- Needed: the piece that joins two steel flywheel rings to a motor hub in a toy, 50,000 a year. A child fits it by hand and with a small screwdriver.
- Heights run up from the underside of the lower ring, on the spin axis.
- Rings: bore 26, outside 50, 3.04 thick each, stacked from 0 to 6.08; 34 g each. They are pushed on from below.
- Hub: 7.2 across. Three lugs, 50 degrees wide, reach radius 7.0 between 0.5 and 2.5. Three stops, 30 degrees wide, reach radius 4.9 from 6.3 up. The middle of each stop lies 44 degrees on from a lug's. The part arrives from below.
- A clamp plate closes the stack from below; its three 2.2 screws stand at radius 9.6 and reach up to 7.35. Its bosses round them, 6.7 across, seat on the part at 2.5. Its dogs stand between the hub's lugs, up to 2.1; they drive the rotor and keep the part from turning on the hub.
- Within a radius of 15, fixed parts begin at 8.0 above.
- Speed 9,000 rpm. Turning the toy over puts 0.16 N m of tilt on the joint.

Both rings must run on one centre, so six round ribs go through both bores and grip them 0.08 tight on the diameter. A full cylinder would need a closer bore and more force than a child has. A 29.2 flange stops the upper ring at 6.08.

The hub's lugs and stops suit a bayonet. Three windows, 56 degrees wide, pass the lugs. A turn of 30 degrees then brings the carrier between lugs and stops, 3.8 apart, with no play to let the rotor tilt. The windows also split the central collet into three fingers, bored 0.06 under the hub, which keep the rotor centred.

The screws cut their own thread in 1.91 holes. These run through bosses up to the flange's top at 7.28. The tips stand out by 0.07, which leaves 0.65 to the fixed parts. Polycarbonate suits fingers and threads that stay loaded. The web is 1.3 thick, and six radial ribs stiffen it against the tilt.

CAD program (CadQuery, mm):

```python
"""Flywheel carrier."""

import math
import cadquery as cq

DRAFT = 0.7  # degrees
WALL = 1.3  # brown and clear mouldings
PLAY = 0.2  # running clearance
GRIP = 0.08  # interference of pressed pegs
PILOT_D = 1.86


def polar(radius, angle, start=(0, 0)):
    return start[0] + radius * math.cos(math.radians(angle)), start[1] + radius * math.sin(math.radians(angle))


WASHER_BORE = 26
WASHER_T = 3.04
ROTOR_FLANGE_D = 29.2
ROTOR_SCREW_R = 9.6
HUB_D = 7.2
HUB_LUG_R = 7
HUB_LUG_ANGLE = 50
HUB_LUG_Z = (0.5, 2.5)
BAYONET, WINDOW_ANGLE, COLLET_R, COLLET_TOP = 30, HUB_LUG_ANGLE + 6, 4.9, 6.3  # the carrier turns in between the hub's lugs and three stops
CLAMP_GAP = 0.6  # less PLAY, this is the height at which the skirts and ribs end


def post(at, diameter, zs, draft=DRAFT):
    """A round boss or hole that has its full size at the first height."""
    height = abs(zs[1] - zs[0])
    base, direction = cq.Vector(*at, zs[0]), cq.Vector(0, 0, zs[1] - zs[0])
    tip = diameter / 2 - height * math.tan(math.radians(draft))
    if draft:
        solid = cq.Solid.makeCone(diameter / 2, tip, height, base, direction)
    else:
        solid = cq.Solid.makeCylinder(diameter / 2, height, base, direction)
    return cq.Workplane(obj=solid)


def peg(at, diameter, zs, lead=0.3):
    """A straight peg with a lead-in at its tip."""
    shoulder = zs[1] - math.copysign(lead, zs[1] - zs[0])
    return post(at, diameter, (zs[0], shoulder), 0).union(post(at, diameter, (shoulder, zs[1]), 35))


def bore(at, diameter, zs, lead=0.25):
    """A straight hole with a lead-in at its mouth."""
    mouth = zs[0], zs[0] + math.copysign(lead, zs[1] - zs[0])
    return post(at, diameter, zs, 0).union(post(at, diameter + 2 * lead, mouth, 45))


def sector(inner, outer, middle, angle, zs):
    """A piece of a ring that has its full size at the first height and narrows as it goes."""
    wedge = (
        cq.Workplane(cq.Plane((0, 0, zs[0]), (1, 0, 0), (0, 0, zs[1] - zs[0])))
        .polyline([(0, 0), polar(2 * outer, -angle / 2), polar(2 * outer, angle / 2)])
        .close()
        .extrude(abs(zs[1] - zs[0]), taper=DRAFT)
    )
    ring = post((0, 0), 2 * outer, zs).cut(post((0, 0), 2 * inner, zs, -DRAFT))
    return ring.intersect(wedge).rotate((0, 0, 0), (0, 0, 1), middle)


ROTOR_SCREWS = [polar(ROTOR_SCREW_R, 120 * k) for k in range(3)]

under, seat = HUB_LUG_Z[1], 2 * WASHER_T
web, top, rim_r = under + WALL, seat + 1.2, WASHER_BORE / 2 - 0.25

carrier = post((0, 0), ROTOR_FLANGE_D, (seat, top), 0)
carrier = carrier.union(post((0, 0), 2 * rim_r + 0.1, (seat, under)))
for k in range(3):  # skirts that reach into the lower washer
    carrier = carrier.union(sector(rim_r - 1.1, rim_r, 60 + 120 * k, 68, (under, CLAMP_GAP - PLAY)))
for k in range(6):  # ribs on which both washers are pressed
    carrier = carrier.union(peg(polar((WASHER_BORE + GRIP) / 2 - 0.5, 30 + 60 * k), 1, (seat, CLAMP_GAP - PLAY), 0.2))
carrier = carrier.cut(post((0, 0), WASHER_BORE - 2.8, (top, web)))

for at in ROTOR_SCREWS:
    carrier = (
        carrier.union(post(at, 4.8, (web, top)))
        .cut(post(at, PILOT_D + 0.05, (under, top)))
        .cut(post(at, PILOT_D + 0.5, (under, under + 0.25), 45))
    )

rib_start, rib_end = HUB_LUG_R + 0.8, WASHER_BORE / 2 - 1
carrier = carrier.union(
    cq.Workplane("XY", origin=(0, 0, web))
    .polarArray((rib_start + rib_end) / 2, 30, 360, 6)
    .rect(rib_end - rib_start, 1.2)
    .extrude(top - 1.2 - web)
)

carrier = carrier.union(post((0, 0), 2 * COLLET_R, (web, COLLET_TOP)))  # collet, which grips the hub
carrier = carrier.cut(bore((0, 0), HUB_D - 0.06, (COLLET_TOP, under)))
for k in range(3):  # the hub's lugs pass here
    carrier = carrier.cut(sector(2, HUB_LUG_R + 0.15, 60 - BAYONET + 120 * k, WINDOW_ANGLE, (COLLET_TOP, under)))

result = carrier
```
